A robot's gripping finger is straightened by a flat airbag, and this is the bag's upper half, needed twenty times a year. From the finger's middle, the bag lies in a sleeve 37.4 mm wide and 184.9 mm long with round ends, which carries the pressure, and joins a lower half of the same outline; 70 mm along stands an M5 air fitting whose stud reaches 5.3 mm down into the bag, with a 10 mm washer and an 8 mm nut on it, above a 0.5 mm mesh on the bag's floor. The bag is sucked flat to 20 kPa below the room's pressure, then filled to at most 110 kPa, and it curls with the finger round rails down to 55 mm diameter.

The sleeve carries the load, so this half only has to seal and to bend. Stretchy polyurethane film of 0.25 mm does both, and it can be laser-cut and heat-sealed without tooling.

Its outline fills the sleeve. The heat seal is 5 mm wide and turned inward, so the bag's outer edge is a smooth fold and no stiff ridge rubs on the cloth. Between the seals 27.4 mm remain open.

When the bag is sucked flat, the fitting's stud still needs its 5.3 mm of depth above the mesh. The film therefore rises in a small dome, 4.9 mm above the flat part. Its sides slope at 45°, and its top is 13 mm across, wider than the 10 mm washer, so the film lies flat where it is clamped.

The hole is 5.2 mm, close round the M5 stud, which leaves film under nearly the whole washer.

The program shows the film folded in its sleeve, and cut to that size it would be too tight: the bag measures 2 × 37.4 = 74.8 mm round and the filled sleeve 76 mm, so the film would be stretched before the cloth took the load. The laser therefore follows a flat outline of its own, `blank` in the program. It is 8% larger than the sleeve, which makes the bag 80.8 mm round, with 5 mm more on every side for the seal: 50.4 mm wide and 209.7 mm long, with the hole 75.6 mm from the middle. The lower half's designer is asked for the same outline, without the hole. The slack also lets the flat film rise into the dome without a mould.

The part in OpenSCAD (millimetres):

```openscad
// Finger upper film, folded as it lies in the sleeve. The origin is below the finger's middle; the whole bag's underside lies at z = 6.

$fn = 192;
eps = 0.01;

CLOTH_T = 0.3;  // woven nylon
LINER_T = 0.25;  // polyurethane-coated nylon
FILM_T = 0.25;
WELD_W = 5;  // a bladder's heat seal: it is sealed inside out and turned before it goes into its sleeve, so the seal lies inside
PORT_D = 5.2;
CONNECTOR_STUD = 5.3;
FINGER_W = 38;
TAPE_L = 170;
TAPE_W = 25;
POUCH_L = TAPE_L - TAPE_W + 2.5;
SEAM_Z = 5.1;  // where the two liners meet
FLANGE_TOP = SEAM_Z + LINER_T + CLOTH_T;
FOLD_GAP = 0.1;
FOLD_R = 0.5;
BLADDER_HALF = FINGER_W / 2 - CLOTH_T;
HEM_GAP = 0.05;
BLADDER_FLOOR = FLANGE_TOP + HEM_GAP + CLOTH_T;
BLADDER_T = 4 * FILM_T + 2 * FOLD_GAP;
BLADDER_SEAL_Z = BLADDER_FLOOR + BLADDER_T / 2;
BLADDER_ROOF = BLADDER_FLOOR + BLADDER_T;
BREATHER_T = 0.5;
FINGER_PORT_Z = BLADDER_FLOOR + FILM_T + BREATHER_T + CONNECTOR_STUD;
DOME_R = 6.5;  // film and skin rise over the connector's nut
FINGER_PORT_X = 70;


module post(x, y, z0, z1, d) {
    translate([x, y, z0])
        cylinder(d = d, h = z1 - z0);
}

module finger_outline(half) {
    hull()
        for (x = [-POUCH_L / 2, POUCH_L / 2])
            translate([x, 0])
                circle(half);
}

// The finger's outline at that half width, from z0 to z1.
module slab(half, z0, z1) {
    translate([0, 0, z0])
        linear_extrude(height = z1 - z0)
            finger_outline(half);
}

// The same slab with its upper edge rounded.
module rounded_slab(half, z0, z1, radius) {
    h = z1 - z0;
    hull()
        for (x = [-POUCH_L / 2, POUCH_L / 2])
            translate([x, 0, z0])
                rotate_extrude()
                    polygon(concat(
                        [[0, 0], [half, 0]],
                        [for (a = [0 : 7.5 : 90])
                            [half - radius + radius * cos(a), h - radius + radius * sin(a)]],
                        [[0, h]]
                    ));
}

// The bladder's outer face over the connector, moved inward by inset.
module dome(inset) {
    foot = BLADDER_ROOF - FILM_T - FOLD_GAP / 2;
    top = FINGER_PORT_Z - inset;
    radius = DOME_R - inset * tan(22.5);
    translate([FINGER_PORT_X, 0, foot])
        cylinder(r1 = radius + top - foot, r2 = radius, h = top - foot);
}

// The room under the upper film: inside its turned-in seal, in the fold above it, and over the connector.
module finger_bladder_room() {
    roof = BLADDER_ROOF - FILM_T;
    fold = BLADDER_HALF - FILM_T - FOLD_GAP;
    slab(BLADDER_HALF - WELD_W, BLADDER_SEAL_Z - eps, roof);
    slab(fold, roof - FOLD_GAP, roof);
    dome(FILM_T);
}

difference() {
    union() {
        rounded_slab(BLADDER_HALF, BLADDER_SEAL_Z, BLADDER_ROOF, FOLD_R);
        dome(0);
    }
    finger_bladder_room();
    post(FINGER_PORT_X, 0, BLADDER_ROOF, FINGER_PORT_Z + eps, PORT_D);
}
```
